- Fixed axle for two gears of a small servo, one above the other.
- Datum: underside of the gear deck, Z up. A metal wall lies directly below, at Z 0.
- Held in a brass bush in the deck: bore 1.98, Z 0.1 to 1.8.
- Steadied by a bush in the cover: bore 2.00, Z 11.9 to 13.9, in a blind seat that ends at Z 14.25. The cover must lift off the pin by hand.
- Both steel gears have reamed 2.00 bores and turn at up to 5,400 and 730 rpm, greased. Their play adds to the slop at the output, so keep it small.
- Side loads in a stall: 5 N at Z 2.6, 14 N at Z 4.4, 60 N at Z 7.4, 33 N at Z 10.7.
- 20,000 a year, -20 to 60 °C.

One diameter can do all three jobs. At 1.992 the pin is a 0.012 press in the deck bush and has 0.008 of play in the gears and the cover bush. That is room for grease but little slop, and the cover slips off.

Take the bushes' facing ends as supports, 10.1 apart, and add all four loads as if they pulled one way. The moment at Z 7.4 is then about 190 N mm, and 190 / (π x 1.992³ / 32) = 245 MPa. Hardened 100Cr6 takes that easily. It is chosen for its surface, since steel gears run on it. The blank is headed, hardened and ground.

The length is 14.0. Standing on the wall at Z 0, the pin can't sink. It passes right through the cover bush and ends 0.25 short of the blind seat, so the cover never lands on it. A 0.3 chamfer at each end starts it in the bushes and makes it the same either way up.

The model, in build123d:

```python
"""Centre pin."""

from build123d import *

BORE, PIN_PLAY, PIN_CHAMFER = 2, 0.008, 0.3  # reamed bores run greased on ground pins
PIN_D = BORE - PIN_PLAY
CENTRE_PIN_L = 14


def level(z, down=False):
    return Plane((0, 0, z), x_dir=(1, 0, 0), z_dir=(0, 0, -1 if down else 1))


def discs(z, d, places=((0, 0),), down=False):
    with BuildSketch(level(z, down)) as sketch:
        with Locations(*places):
            Circle(d / 2)
    return sketch.sketch


d = PIN_D
length = CENTRE_PIN_L

with BuildPart() as part:
    extrude(discs(0, d), length)
    chamfer(part.edges().filter_by(GeomType.CIRCLE), PIN_CHAMFER)

result = part.part
```
